A display insect's head moves on a ball at the front of its chest. This part closes the gap between them against rain and fingers.

Datum: the ball's centre, with distances back along the neck's axis.
- The ball is foam, 72 mm in radius.
- The head ends in a flat foam ring, 6 mm back and from 74.8 to 90 mm in radius, square to the axis.
- The head rolls ±26° about the axis, turns ±15° and nods ±10°, all at once and 12 times a minute.
- It must never pull tight, and must add little load to the drives.
- Contact adhesive needs 12 mm of width at each end.
- It goes on last, with head and chest already in place.
- It is used outdoors, and should look like slack skin.

Quantity: 20 a year.

A plain sleeve across so short a gap would go tight at once, so this one rolls. From a 15 mm flange on the head it runs back, turns under in a roll of 8 mm radius, and comes forward to a lap on the ball.

The bend at the rim takes 3 mm of the flange, so a 12 mm flange would leave only 9 mm flat on the head, 3 mm less than the glue needs. At 15 mm the flange starts at 75 mm radius, just on the ring, and 12 mm of it lie flat.

At the worst pose the glue lines lie about 60 mm apart: 42 mm from the roll, and 46 mm along the axis as the head tilts. The free rubber is about 42 mm of sleeve, 27 mm of roll and 16 mm on the ball. That makes 85 mm, so it stays slack.

Soft neoprene, 1 mm thick, stands the weather, takes contact adhesive and bends easily. The shape is round about the neck's axis throughout, which keeps the mould simple. It is pressed on a core that fills the roll, and then peeled off.

The closed ring can't pass over head or chest, so it is slit underneath and wrapped round the neck, and the slit is glued shut. It must be glued on with the head in the middle of all three swings: glued on with the head rolled to one side, it could be twisted by up to 52° instead of 26°, and the slack would be all but gone.

CAD program (build123d, mm):

```python
"""Neck fold."""

import math
from build123d import *

NECK_BALL = 72
NECK_SKIN, NECK_SEAT, NECK_RIM, NECK_LAP = 1, 6, 90, 15  # its wall; the head's flat seat, behind the neck's centre, and its radius; width of the flange, with its bend
NECK_ROLL, NECK_CUFF = (32, 8), 10  # degrees behind the ball's middle at which it turns, and its radius there; degrees at which it ends


def bends(points, radii, closed=False):
    """The lines and arcs, in order, of a path through points with its corners rounded."""
    points, count = [Vector(p) for p in points], len(points)
    radii = radii if isinstance(radii, (list, tuple)) else [radii] * count
    corners = []
    for k, (p, r) in enumerate(zip(points, radii)):
        if not r or (not closed and k in (0, count - 1)):
            corners.append((p, None, p))
            continue
        u, v = (points[k - 1] - p).normalized(), (points[(k + 1) % count] - p).normalized()
        half = math.radians(u.get_angle(v)) / 2
        corners.append((p + u * (r / math.tan(half)), p + (u + v).normalized() * (r / math.sin(half) - r), p + v * (r / math.tan(half))))
    edges = []
    for k, (start, middle, end) in enumerate(corners):
        if middle is not None:
            edges.append(Edge.make_three_point_arc(start, middle, end))
        following = corners[(k + 1) % count][0]
        if (closed or k < count - 1) and (following - end).length > 1e-4:
            edges.append(Edge.make_line(end, following))
    return edges


def neck_fold_line():
    """Its outer face, along and out from the neck's axis: flange, sleeve, roll and lap. 85 mm lie free between the glue lines, which the neck draws 60 apart."""
    turn, cuff = (Vector(0, 1).rotate(Axis.Z, -angle) for angle in (NECK_ROLL[0], NECK_CUFF))
    rim, centre, r = Vector(NECK_SEAT, NECK_RIM), turn * (NECK_BALL + NECK_ROLL[1]), NECK_ROLL[1]
    top = centre + (rim - centre).normalized().rotate(Axis.Z, -math.degrees(math.acos(r / (rim - centre).length))) * r
    return [*bends([rim - (0, NECK_LAP), rim, top], 2 * NECK_SKIN), Edge.make_three_point_arc(top, centre + (r, 0), turn * NECK_BALL),
            Edge.make_three_point_arc(turn * NECK_BALL, (turn + cuff).normalized() * NECK_BALL, cuff * NECK_BALL)]


def neck_fold_face():
    line = Wire(neck_fold_line())
    return Face(line.offset_2d(NECK_SKIN, side=Side.RIGHT))


with BuildPart() as fold:
    revolve(neck_fold_face(), Axis.X)

result = fold.part
```
